This is the part of a braking resistor that turns electrical energy into heat. It is wound on a flat insulating core and then potted in cement.

- Resistance: 72 ohm within 5%, at up to 780 V DC.
- One stop puts in 1,600 J within 0.2 s, starting from about 250 °C. The core is rated for 700 °C.
- Core: two 1 mm cards held 0.4 mm apart, 174 mm long and 2.4 mm thick in all, with notches 0.8 mm wide along both edges at 1.7 mm pitch, for 87 turns. Notch floors are 43 mm apart. One edge has 87 pairs of notches and the other 88, each row centred on the core's length.
- Over each edge the path steps on by half a pitch. The notches of each pair, one in either card, are staggered by 0.425 mm to follow it.
- Ends: steel tabs 0.4 mm thick in the core's mid-plane, on opposite sides of the centreline and 7 mm from it. One is at each end of the core, and each has 4 mm of length for a joint, from 89 to 93 mm from the centre.
- 20,000 a year.

The core sets the length: two 43 mm runs and two half rounds of 4.6 mm make 95 mm a turn, so 87 turns and the ends take 8.3 m. For 72 ohm the wire needs 8.7 ohm/m, which is nickel-chromium 80/20 at 0.4 mm.

That wire weighs 8.8 g, and 1,600 J raises it by at most 1,600 / (8.8 x 0.45) = 404 K, to about 655 °C. This is below the core's limit even if the cement takes nothing.

The wire is annealed and formed turn by turn into the notches, in one length without a joint. Neighbouring turns lie about 1.3 mm apart and differ by 780 / 87 = 9 V. Each end slants from the last notch to its tab with 1 mm bend radii and lies 4 mm along it for spot welds. Pulled flat in the notches, the wire gives about 70 ohm, still within the limit.

The model, in CadQuery:

```python
"""Winding."""

import cadquery as cq

MICA_THICK = 1
WIRE_D, WIRE_BEND_R = 0.4, 1
TURNS, TURN_PITCH = 87, 1.7
STEP = TURN_PITCH / 2  # over each edge the wire steps on by half a pitch
FIRST_TURN_Y = (TURNS - 0.5) * STEP
LAST_TURN_Y = FIRST_TURN_Y - TURNS * TURN_PITCH
CARD_L = 174
CARD_H = 46
NOTCH_DEPTH = 1.5
STRIP_T = 0.4
RAIL_Z = 7
TAB_L, WELD_L = 6, 4  # the resistance wire lies WELD_L on its tab
CARRIER_T = 2 * MICA_THICK + STRIP_T
TURN_X, TURN_Z = (CARRIER_T + WIRE_D) / 2, CARD_H / 2 - NOTCH_DEPTH


def wire_path():
    """From the tab at +Y, +Z round the core to the tab at -Y, -Z. The origin is the core's centre."""
    def tail(end, turn_y):
        on_tab, tip_y, z = (STRIP_T + WIRE_D) / 2, CARD_L / 2 + TAB_L, end * RAIL_Z
        return [(on_tab, end * tip_y, z), (on_tab, end * (tip_y - WELD_L), z), (TURN_X, end * (CARD_L / 2 + WIRE_D), z),
                (TURN_X, turn_y, end * (TURN_Z - NOTCH_DEPTH)), (TURN_X, turn_y, end * TURN_Z)]

    edges = cq.Wire.makePolygon([cq.Vector(*p) for p in tail(1, FIRST_TURN_Y)]).fillet(WIRE_BEND_R).Edges()
    for half_turn in range(2 * TURNS):
        edge = (-1) ** half_turn
        x, y, z = edge * TURN_X, FIRST_TURN_Y - half_turn * STEP, edge * TURN_Z
        if half_turn:
            edges.append(cq.Edge.makeLine(cq.Vector(x, y, -z), cq.Vector(x, y, z)))
        # One half round through each pair of notches, where taut wire lies flatter
        edges.append(cq.Edge.makeTangentArc(cq.Vector(x, y, z), cq.Vector(0, 0, edge), cq.Vector(-x, y - STEP, z)))
    edges += cq.Wire.makePolygon([cq.Vector(*p) for p in reversed(tail(-1, LAST_TURN_Y))]).fillet(WIRE_BEND_R).Edges()
    return cq.Wire.assembleEdges(edges)


path = wire_path()
winding = (
    cq.Workplane(cq.Plane(origin=((STRIP_T + WIRE_D) / 2, CARD_L / 2 + TAB_L, RAIL_Z), normal=(0, -1, 0)))
    .circle(WIRE_D / 2)
    .sweep(path, transition="transformed")
)

result = winding
```
